- An elbow motor's shaft is too short to reach the reducer's wave generator. This part carries the drive across.
- Datum: the motor's flange, measured outward along its axis.
- Motor shaft: 11 in diameter, from a shoulder at 3.5 to its end at 30; 4 mm key from 6 to 22; M4 thread in its end.
- Wave generator hub: bore 14 with a 5 mm keyway, from 33.5 to 50.5. It has its own coupling for small offsets.
- The part turns inside a 30 mm bore.
- Torque 1.9 N m at peak, reversing; about 2900 rpm.
- Nothing may work loose along the axis, and only the far end can be reached with a tool.
- Quantity: 500 a year.

A sleeve over the motor's shaft, with a stub for the hub, does the job in one piece of turned C45. The sleeve is 20 mm in diameter, which leaves 5 mm all round in the bore, and 2.7 mm of wall over the keyway.

One long M4 screw clamps everything. It passes through a 4.5 mm hole along the axis into the motor's shaft, and pulls the hub against the step at 33.5 and the sleeve against the motor's shoulder. The stub ends at 50, half a millimetre inside the hub, so the end washer presses on the hub and not on the stub.

The sleeve's keyway is blind. It runs out into a 5 mm cross hole at 25.5, which gives the broaching tool and its chips somewhere to go.

The stub's key is 12 mm long. At 1.9 N m it carries 1.9 / 0.007 = 270 N. Under its slot, 1.75 mm of steel remains over the screw hole. The finish is blackening.

CAD program (build123d, mm):

```python
"""Input shaft. A sleeve on the elbow motor's shaft and key, with a keyed stub for the wave generator. The blind keyway runs out into a cross hole."""

import math
from build123d import *

SHAFT_PLAY = 0.01  # off a keyed shaft, in an H7 bore
LEAD_IN = 0.5
END_GAP = 0.5  # a shaft ends this far inside what its end washer clamps
CLEARANCE = {3: 3.4, 4: 4.5, 5: 5.5, 6: 6.6, 8: 9, 12: 13.5}  # ISO 273
DRILL_POINT = 140
MOTOR_SHAFT_L = 30
SHAFT_SHOULDER = 3.5
SERVO_200 = dict(length=58, shaft=11, key=4, brake=0)  # 0.64 N m
KEY_L = 16
SHORT_KEY_L = 12
KEY_SEAT, KEY_HUB = {3: 1.8, 4: 2.5, 5: 3}, {3: 1.4, 4: 1.8, 5: 2.3}
WAVE_BORE = 14
WAVE_KEY = 5
INPUT_D, INPUT_STEP, INPUT_REACH, RUN_OUT_D, RUN_OUT_Z = 20, 33.5, 20, 5, 25.5  # the input shaft lengthens the elbow motor's, from whose flange it is measured
OVER = Rot(180, 0, 0)
WAVE_SEAT = MOTOR_SHAFT_L + END_GAP
INPUT_END = MOTOR_SHAFT_L + INPUT_REACH
INPUT_KEY_Z = (INPUT_STEP + INPUT_END) / 2


def tan(degrees):
    return math.tan(math.radians(degrees))


def lathe_section(*points):
    """Half a section, as (radius, height), to revolve about z."""
    with BuildSketch(Plane.XZ) as section:
        with BuildLine():
            Polyline(*points, close=True)
        make_face()
    return section.sketch


class Drilled(BasePartObject):
    """A hole of one half section, down from each location."""

    def __init__(self, *points):
        rim = Wire.make_polygon([(r, 0, z) for r, z in ((0, points[0][1]), *points)])
        super().__init__(Solid.revolve(Face(rim), 360, Axis.Z), mode=Mode.SUBTRACT)


def plain_hole(d, depth):
    Drilled((d / 2, 0), (d / 2, -depth), (0, -depth))


def dowel_hole(d, depth):
    """A blind reamed hole, drilled 1 deeper."""
    core = d / 2 - 0.1
    Drilled((d / 2 + LEAD_IN, 0), (d / 2, -LEAD_IN), (d / 2, -depth), (core, -depth), (core, -depth - 1), (0, -depth - 1 - core / tan(DRILL_POINT / 2)))


def from_below(z, points=((0, 0),)):
    return Locations(*[Pos(x, y, z) * OVER for x, y in points])


def keyway(bore, key, z, length):
    with Locations((0, 0, z)):
        Box(bore / 2 + KEY_HUB[key], key, length, align=(Align.MIN, Align.CENTER, Align.MIN), mode=Mode.SUBTRACT)


def key_slot(shaft, key, z, length=KEY_L):
    with BuildSketch(Plane((shaft / 2 - KEY_SEAT[key], 0, z), (0, 0, 1), (1, 0, 0))) as slot:
        SlotOverall(length, key)
    return slot.sketch


r, stub, hole, c = INPUT_D / 2, (WAVE_BORE - SHAFT_PLAY) / 2, CLEARANCE[4] / 2, LEAD_IN
with BuildPart() as shaft:
    revolve(lathe_section((hole, SHAFT_SHOULDER), (r - c, SHAFT_SHOULDER), (r, SHAFT_SHOULDER + c), (r, INPUT_STEP), (stub, INPUT_STEP), (stub, INPUT_END - c), (stub - c, INPUT_END), (hole, INPUT_END)))
    with from_below(SHAFT_SHOULDER):
        dowel_hole(SERVO_200["shaft"], WAVE_SEAT - SHAFT_SHOULDER)
    keyway(SERVO_200["shaft"], SERVO_200["key"], 0, RUN_OUT_Z)
    with Locations(Pos(r, 0, RUN_OUT_Z) * Rot(0, 90, 0)):
        plain_hole(RUN_OUT_D, r)
    extrude(key_slot(WAVE_BORE, WAVE_KEY, INPUT_KEY_Z, SHORT_KEY_L), WAVE_KEY, mode=Mode.SUBTRACT)

result = shaft.part
```
